Each arm of a toy robot hangs on two small connectors, so 400,000 are needed a year. One end goes into the body, in a 3.3 mm hole 3.25 mm deep, whose three ribs leave a 2.8 mm circle and grip over the last 2 mm. The other end goes into the arm, in a 3.7 mm hole whose ribs leave a 3.2 mm circle; these grip between 1.2 and 2.9 mm from its mouth, and the hole runs on beyond. The arm's face must stand 1.5 mm off the body's. Children push the joint together and pull it apart by hand, many times.

The ribs are meant to be crushed by 0.2 mm, so the body end is 3.0 mm thick and the arm end 3.4 mm. Each is 3.1 mm long, enough to take up most or all of the gripping length. The two sizes also show which way round the peg goes, as the 3.4 mm end will not enter the 3.3 mm hole.

A collar 1.5 mm thick and 5.8 mm wide sets the distance between arm and body and gives fingers something to pull on.

I choose acetal because it is harder to scuff than the ribs it rubs on. It is injection moulded standing up, parted at the collar, so both ends stay round with no line along them. The thicker end has a 1.6 mm core down to the collar, which leaves an even 0.9 mm wall. Chamfers at both tips start the peg in its hole.

CAD program (build123d, mm):

```python
"""Arm peg."""

import math
from build123d import *

LEAD_IN = 0.3
DRAFT = 1
PEG_D = 3
PLUG_L = 3.1
COLLAR_D = 5.8
COLLAR_T = 1.5
ARM_STUD_D, ARM_PEG_CORE_D = 3.4, 1.6


def tan(angle):
    return math.tan(math.radians(angle))


end = COLLAR_T + PLUG_L
with BuildPart() as peg:
    with BuildSketch(Plane.XZ):
        Polygon((0, -PLUG_L), (PEG_D / 2 - LEAD_IN, -PLUG_L), (PEG_D / 2, LEAD_IN - PLUG_L), (PEG_D / 2, 0), (COLLAR_D / 2, 0), (COLLAR_D / 2, COLLAR_T),
                (ARM_STUD_D / 2, COLLAR_T), (ARM_STUD_D / 2, end - LEAD_IN), (ARM_STUD_D / 2 - LEAD_IN / 2, end), (ARM_PEG_CORE_D / 2, end), (ARM_PEG_CORE_D / 2 - PLUG_L * tan(DRAFT), COLLAR_T), (0, COLLAR_T), align=None)
    revolve(axis=Axis.Z)

result = peg.part
```
